Each of the four poles in a heater's terminal block needs a metal part that joins its wires at 5.2 A and 230 V: one or two of at most 0.75 mm² enter from the right, and from the left two poles take a 1.5 mm² supply wire and one a 0.75 mm² inner wire. It slides from the right into a plastic pocket 17.5 mm long, which narrows to 5.2 mm wide and 8.1 mm deep at its closed left end; the wires come in on an axis 3.2 mm from the pocket's rear face, and the front has an opening for a screwdriver 3 mm from the closed end and one for a small hexagon key at 10 mm. The fitter tightens with 0.8 N m and may rewire the supply years later without disturbing the inner wires; 80,000 a year are required.

Where supply and inner wires meet in one pole, they must come loose separately, so each side gets its own screw. The part is a plain block sawn from 5 x 8 mm brass bar, 15 mm long, then drilled and tapped. C360 cuts cleanly, and no tool has to be built for it.

One 3.4 mm bore runs the whole length, 3.2 mm from the rear face. It takes the 1.5 mm² wire from one end and two thinner ones from the other, and leaves 1.5 mm of brass behind them to press against.

Two M3 holes meet the bore, 3 and 10 mm from the left end, under the pocket's openings. Between the front face and the bore they have 8 - 3.2 - 1.7 = 3.1 mm of thread, six turns, for the 0.8 N m.

Even at a screw hole about 20 mm² of brass is left, far more than the wire's 1.5 mm², so the block itself adds hardly any heat.

CAD program (build123d, mm):

```python
"""Terminal insert. The origin is on the rear face, midway along and across the block; +X points right, +Z to the front, and the left end is at X = -7.5."""

from contextlib import contextmanager
from build123d import *

SIDE = Plane.YZ
INSERT_L, INSERT_W, INSERT_H, BORE_D, BORE_H = 15, 5, 8, 3.4, 3.2
CLAMP_SCREW_X = -4.5
SET_SCREW_X = 2.5
POLE_SCREW = 3


@contextmanager
def pad(start, end, draft=0, on=Plane.XY, blend=0, mode=Mode.ADD):
    """Sketch and extrude from one level of a plane to another; draft narrows it on the way, blend rounds its far edges."""
    with BuildSketch(mode=Mode.PRIVATE) as sketch:
        yield
    faces = [face if face.normal_at().Z > 0 else -face for face in sketch.sketch.faces()]
    solid = extrude(faces, abs(end - start), taper=draft, mode=Mode.PRIVATE)
    if blend:
        solid = solid.fillet(blend, solid.edges().group_by(Axis.Z)[-1])
    add(on.offset(start).location * (solid if end > start else solid.mirror(Plane.XY)), mode=mode)


def pocket(start, end, draft=0, on=Plane.XY, blend=0):
    return pad(start, end, draft, on, blend, Mode.SUBTRACT)


def circles(d, *places):
    with Locations(*places):
        Circle(d / 2)


with BuildPart() as insert:
    with pad(0, INSERT_H):
        Rectangle(INSERT_L, INSERT_W)
    with pocket(-INSERT_L, INSERT_L, on=SIDE):
        circles(BORE_D, (0, BORE_H))
    with pocket(INSERT_H, BORE_H):
        circles(POLE_SCREW, (CLAMP_SCREW_X, 0), (SET_SCREW_X, 0))

result = insert.part
```
